On an automatic welding head, one of these holds the copper torch tube and another holds the wire's inlet fitting, so 80 are needed a year. Both have a 22 mm round shank that must stand parallel to a mounting face, its axis 15 mm in front of it. The face has M6 threads 42 mm apart, one on each side of the axis. If the wire jams in the torch, it pushes along the shank with 800 N. Tube and fitting are pulled out for service, after long spells in heat and flux dust, and their height is set on assembly.

The shank must be gripped hard but come out again. Brass does not rust onto a copper tube, and C360 mills and taps cleanly, so the holder is a milled block, 60 x 40 x 30 mm.

The bore is 22.1 mm and lies in the middle of the 30 mm thickness, which puts the axis 15 mm from the face. It guides the shank over 40 mm.

Two M8 set screws come in from one side. Tightened to about 5 kN each, with a friction of 0.15 at the screw and at the wall opposite, they hold 3 kN against the 800 N. They sit 11 mm above and below the middle, because the M6 mounting holes cross the block there. The mounting holes leave 6.6 mm of wall to the bore.

The model, in FreeCAD:

```python
"""Torch block."""

import FreeCAD as App
import Part
from FreeCAD import Vector

FEED_PLATE_T = 12
WIRE_OUT = 27
TORCH_BLOCK = (60, 40, 30)
TORCH_SCREWS = 42
TORCH_D = 22
TORCH_GRUBS = (-11, 11)
CLEAR = {4: 4.5, 5: 5.5, 6: 6.6, 8: 9, 10: 11, 12: 13.5, 16: 17.5, 20: 22}  # ISO 273
X, Y, Z = Vector(1, 0, 0), Vector(0, 1, 0), Vector(0, 0, 1)
BOTH = (-1, 1)


def drill(shape, places, direction, d, depth):
    return shape.cut([Part.makeCylinder(d / 2, depth, p, direction) for p in places])


w, h, t = TORCH_BLOCK
holder = Part.makeBox(w, h, t, Vector(-w / 2, -h / 2, 0))
holder = drill(holder, [Vector(0, h / 2, WIRE_OUT - FEED_PLATE_T)], -Y, TORCH_D + 0.1, h)
holder = drill(holder, [Vector(-w / 2, y, WIRE_OUT - FEED_PLATE_T) for y in TORCH_GRUBS], X, 8, w / 2)
holder = drill(holder, [Vector(s * TORCH_SCREWS / 2, 0, t) for s in BOTH], -Z, CLEAR[6], t)

result = holder.removeSplitter()
Part.show(result)
```
